Two angular-contact bearings, 30 mm outside, carry a small hypoid pinion in a robot's gear case. Something must hold their outer rings down in the bore against a peak thrust estimated at 1.6 kN. A 24 × 30 mm shim lies on the rings and stands 0.1 mm above the case's face. From the pinion's axis, two M4 threads lie opposite each other on a 43 mm circle. A gear of 34 mm outside diameter turns on the same shaft, its teeth starting 3.7 mm above the shim, and its 12.4 mm hub passes through the middle. The motor's pinion, of 26 mm outside diameter, drives this gear: its axis stands 28 mm from the first, 60° round from one of the threads, and its teeth start 0.7 mm above the shim. The room round the axis has a radius of 18.5 mm, widening to 6.5 mm round each thread. It runs in grease. Yearly quantity is 1,500.

The 3.7 mm under the gear's teeth sets the thickness: 3 mm sheet leaves 0.7 mm. It is laser cut from DC01 and zinc plated.

The middle is a ring of 28.8 mm outside and 22 mm inside. It presses on the shim, and so on the outer rings only, and clears the turning hub. The motor's pinion turns beside the keeper and passes its edge by about 0.5 mm, so the ring can't be made wider there. Two ears of 5 mm radius reach the screws, whose heads pass 1 mm outside the gear's tips. Because the shim stands 0.1 mm proud, the keeper bears on it before it can touch the case.

Strength is the weak point. Each screw takes 800 N with a lever of about 6.5 mm to the shim's edge. Beside the middle hole only 2 × 3.4 mm of width carries this bending. With the ears free to tilt that would be about 510 MPa, well over the yield of this sheet. Clamping them flat lowers it, but the keeper may still bend at peak thrust, so it has to be tested.

CAD program (FreeCAD, mm):

```python
"""Bearing keeper. Clamps the outer rings of the pinion's bearings through the shim that lies on them.
The pinion's axis is at ROLL_PINION, not at the origin; the face at z = 0 lies on the shim."""

import math
import FreeCAD as App
import Part
from FreeCAD import Vector


def polar(r, angle, centre=(0, 0)):
    return centre[0] + r * math.cos(math.radians(angle)), centre[1] + r * math.sin(math.radians(angle))


def ring(d, count, first=0, centre=(0, 0)):
    """Spots on a bolt circle."""
    return [polar(d / 2, first + 360 * k / count, centre) for k in range(count)]


PLATE = 3
CLEAR = {3: 3.4, 4: 4.5, 5: 5.5, 6: 6.6, 8: 9, 10: 11, 16: 18}
ROLL_PINION = (77.5, -36)
KEEPER_SPOTS = ring(43, 2, 55, ROLL_PINION)
KEEPER = [circle for spot in KEEPER_SPOTS for circle in ((*ROLL_PINION, 14.4), (*spot, 5))]


def contour(circles):
    """The face inside an outline of circles."""
    normals = [math.degrees(math.atan2(b[1] - a[1], b[0] - a[0]) - math.acos((a[2] - b[2]) / math.dist(a[:2], b[:2])))
               for a, b in zip(circles, circles[1:] + circles[:1])]
    edges = []
    for k, (u, v, r) in enumerate(circles):
        come, go, after = normals[k - 1], normals[k], circles[(k + 1) % len(circles)]
        sweep = (go - come) % 360
        start, middle, end = (Vector(*polar(r, come + sweep * t, (u, v)), 0) for t in (0, 0.5, 1))
        edges.append(Part.Arc(start, middle, end).toShape())
        edges.append(Part.LineSegment(end, Vector(*polar(after[2], go, after[:2]), 0)).toShape())
    return Part.Face(Part.Wire(edges))


keeper = contour(KEEPER).extrude(Vector(0, 0, PLATE))
for spots, d in (([ROLL_PINION], 22), (KEEPER_SPOTS, CLEAR[4])):
    for spot in spots:
        keeper = keeper.cut(Part.makeCylinder(d / 2, PLATE + 2, Vector(*spot, -1)))

result = keeper
Part.show(result)
```
